A cover for the flat top of a stacker's body, in front of and between its mast columns. Quantity: 200 a year. x is from the truck's middle, y from its front, z from the floor.

- Supports: four M6 threaded posts at x ±245, y 246 and x ±100, y 360, tops at z 1,146.
- Console lid: its rear edge slides in below, z 1,145 at the top, and ends at y 235, except for two tongues that reach y 255 round the front posts. It must be held down there.
- Chain bolts, M16, rise at x ±283, y 229.
- Cylinders with cable carriers pass through x 159–232 on both sides, from y 265 back.
- Chains run up at x ±283, from y 298 back; columns start at y 300.
- Two switch cables, 3 mm each, pass together at x –321, y 262. Two antennas with M12 necks stand at x ±139, y 318.
- Side sheets at x ±373; between the cylinders, the fork carriage and its leads pass behind y 390.
- Load: a hand or a tool laid down.

It only covers and carries two antennas, so 2 mm DC01 is enough, laser-cut flat with no bends and powder coated.

The front edge is at y 225, so it overlaps the console lid by 10, and the lid's two tongues by 30, and keeps its rear edge down, with 1 mm between them. The deck can therefore stay in place when the console is drawn out.

The outline is what remains between the moving and standing parts. The front strip runs to x ±363 and ends at y 295, ahead of chains and columns. From x 153 to 240 it is cut back to y 260, clear of the cylinders' cable carriers. A tongue between the cylinders goes back to y 385 and carries the antennas in 12.5 holes.

Round the chain bolts there are 22 mm cut-outs, open to the front edge, so the bolts can rise as the chains are tightened. One 16 mm hole takes a cable grommet. Four 6.6 holes fit the posts.

CAD program (build123d, mm):

```python
"""Deck. x and y are the truck's; z = 0 is the deck's underside, 1146 above the floor."""

import math
from build123d import *

UP = (0, 0, 1)
SIDES = (-1, 1)
ON_BASE = (Align.CENTER, Align.CENTER, Align.MIN)
CLEAR = {3: 3.4, 4: 4.5, 5: 5.5, 6: 6.6, 8: 9, 10: 11, 12: 13.5, 16: 17.5}
DEPTH = 385
SKIN = 2
LID_HALF = 363
STUD_NOTCH = 22
DECK_Y = 225
DECK_SCREWS = [(s * x, y) for s in SIDES for x, y in ((245, 246), (100, 360))]
ANTENNA_X = 139
ANTENNA_Y = 318
SWITCH_CABLES = (-321, 262)
CABLE_HOLE = 16
COLUMN = (90, 44, 14)  # width, depth, wall
COLUMN_Y = 345
COLUMN_FRONT = COLUMN_Y - COLUMN[0] / 2
CHAIN_X = 283
CHAIN_PITCH = 12.7
CHAIN_LINKS = 237
CHAIN_H = 11.6
PULLEY_TREAD = 64
PULLEY_R = (PULLEY_TREAD + CHAIN_H) / 2
HEAD_PULLEY = (342, 2010)
YOKE_PULLEY = (HEAD_PULLEY[0] - 2 * PULLEY_R, 950)
LUG_PIN = (HEAD_PULLEY[0] + PULLEY_R, 340)
CHAIN_RUNS = 2 * HEAD_PULLEY[1] - LUG_PIN[1] - YOKE_PULLEY[1] + 2 * math.pi * PULLEY_R
ANCHOR_PIN = (YOKE_PULLEY[0] - PULLEY_R, YOKE_PULLEY[1] + CHAIN_LINKS * CHAIN_PITCH - CHAIN_RUNS)  # where the chain's links end


def facing(point, way, x_dir=None):
    """A place whose z points along way."""
    return Plane(origin=point, z_dir=way, x_dir=x_dir).location


def outline(corners, plane=Plane.XY):
    """A sketch through the corners (u, v) or (u, v, radius)."""
    with BuildSketch(plane) as sketch:
        Polygon(*[c[:2] for c in corners], align=None)
        for u, v, radius in (c for c in corners if len(c) == 3):
            fillet(sketch.vertices().sort_by_distance((u, v, 0))[0], radius)
    return sketch.sketch if sketch.sketch.faces()[0].normal_at().dot(plane.z_dir) > 0 else Sketch([-sketch.sketch.faces()[0]])


def both_halves(corners):
    """The corners of the right half, followed by their mirror images."""
    return [*corners, *[(-c[0], *c[1:]) for c in reversed(corners)]]


def boss(points, way, d, height, mode=Mode.ADD):
    """Round bosses that rise from the points along way."""
    with Locations(*[facing(p, way) for p in points]):
        Cylinder(d / 2, height, align=ON_BASE, mode=mode)


def holes(points, way, d, depth):
    """Holes drilled from the points along way."""
    boss(points, way, d, depth, Mode.SUBTRACT)


def on_plane(points, z=0, centre=(0, 0)):
    """Points (u, v) about a centre, at a height."""
    return [(centre[0] + u, centre[1] + v, z) for u, v in points]


with BuildPart() as deck:
    extrude(outline(both_halves([(LID_HALF, DECK_Y, 3), (LID_HALF, COLUMN_FRONT - 5, 3), (240, COLUMN_FRONT - 5, 3), (240, 260, 6), (153, 260, 6), (153, DEPTH, 3)])), SKIN)
    holes(on_plane(DECK_SCREWS), UP, CLEAR[6], SKIN)
    holes([(*SWITCH_CABLES, 0)], UP, CABLE_HOLE, SKIN)
    holes([(s * CHAIN_X, ANCHOR_PIN[0], 0) for s in SIDES], UP, STUD_NOTCH, SKIN)
    holes([(s * ANTENNA_X, ANTENNA_Y, 0) for s in SIDES], UP, 12.5, SKIN)

result = deck.part
```
